Crossbar in the front of a meter box, which holds the lower edge of the upper cover.
- Datum: x from the centre, depths back from the covers' front face, heights from a level 6 mm below the underside of the box's bottom wall, where its sides end too.
- It joins the box's sides, 295 apart inside. They are straight from 2 to 26 deep and step outward behind that.
- The upper cover has a bracket whose back face lies 10 deep and whose lower edge is at height 224. Two M5 screws from the front hold it at x ±125, height 231; the bracket's holes are 6 mm.
- One fitter hangs the cover and then needs both hands for the screws. Cover and bracket weigh about 1 kg, so 10 N.
- The lower cover closes in front, its inner face 1.5 deep. Nothing may touch it.
- Damp air, no direct rain. 4,000 a year.

The fitter's free hands set the main feature: two tabs, 12 mm wide, cut from the rail at x ±95 and bent forward. Their tops are at height 223.75. The bracket settles on them by 0.25 mm, well within the 0.5 mm play of its screw holes, and stays up until both screws are in.

The tabs reach 6.25 mm forward, through the bracket's line, and end 2.25 mm behind the lower cover.

The rail is a strip of 1.5 mm galvanised steel, 24 mm high, turret punched, with its ends bent back on a brake. These ends are 16 mm deep and lie flat against the sides for spot welding. They stop 26 deep, where the sides begin to step away.

Two 6 mm holes at x ±125 seat M5 weld nuts on the back, because 1.5 mm sheet has too little depth for an M5 thread. The rail is powder coated with the box.

The model, in OpenSCAD:

```openscad
// Rail. Its front face, 10 deep, lies on z = 0, and z points back into the box; y points up from height 231.

$fn = 96;

T = 1.5;  // 16 gauge sheet
R = 1.5;  // inner bend radius
FLANGE = 16;
MOUTH = 298;
WELD_NUT_HOLE = 6;
// the bracket stands on the rail's tabs until it is screwed
TAB_X = 95;
TAB_Z = 223;
TAB_W = 12;
TAB_L = 7;
RAIL_Z = 231;
RAIL_H = 24;
RAIL_SCREW_X = 125;
eps = 0.01;

RAIL_HOLES = [[-RAIL_SCREW_X, 0], [RAIL_SCREW_X, 0]];

end = MOUTH / 2 - 1.5 * T;  // middle of the flange's sheet

function arc(centre, r, from, to, steps = $fn / 4) =
    [for (i = [0 : steps])
        let (a = from + (to - from) * i / steps)
        centre + r * [cos(a), sin(a)]];

// Channel with its flanges pointing back, centred on y
module channel() {
    outside = end + T / 2;
    inside = end - T / 2;
    bend = [inside - R, T + R];
    bend_left = [-bend[0], bend[1]];
    rotate([90, 0, 0])
        linear_extrude(RAIL_H, center = true)
            polygon(concat(
                [[-outside, FLANGE]],
                arc(bend_left, R + T, 180, 270),
                arc(bend, R + T, 270, 360),
                [[outside, FLANGE], [inside, FLANGE]],
                arc(bend, R, 360, 270),
                arc(bend_left, R, 270, 180),
                [[-inside, FLANGE]]
            ));
}

// Tab bent forward out of the web
module tab() {
    r = T / 3;
    bend = [-T / 2 - r, -r];
    tip = T / 2 - TAB_L;
    rotate([90, 0, 90])
        linear_extrude(TAB_W, center = true)
            polygon(concat(
                [[-2 * T, T]],
                arc(bend, r + T, 90, 0),
                [[T / 2, tip], [-T / 2, tip]],
                arc(bend, r, 0, 90),
                [[-2 * T, 0]]
            ));
}

module pin(places, d, low, high) {
    for (p = places)
        translate([p[0], p[1], low - eps])
            cylinder(d = d, h = high - low + 2 * eps);
}

module rail() {
    difference() {
        channel();
        pin(RAIL_HOLES, WELD_NUT_HOLE, 0, T);
        for (x = [-TAB_X, TAB_X])
            translate([x - TAB_W / 2, TAB_Z - RAIL_Z - T, -eps])
                cube([TAB_W, TAB_L + T, T + 2 * eps]);
    }
    for (x = [-TAB_X, TAB_X])
        translate([x, TAB_Z - RAIL_Z, 0])
            tab();
}

rail();
```
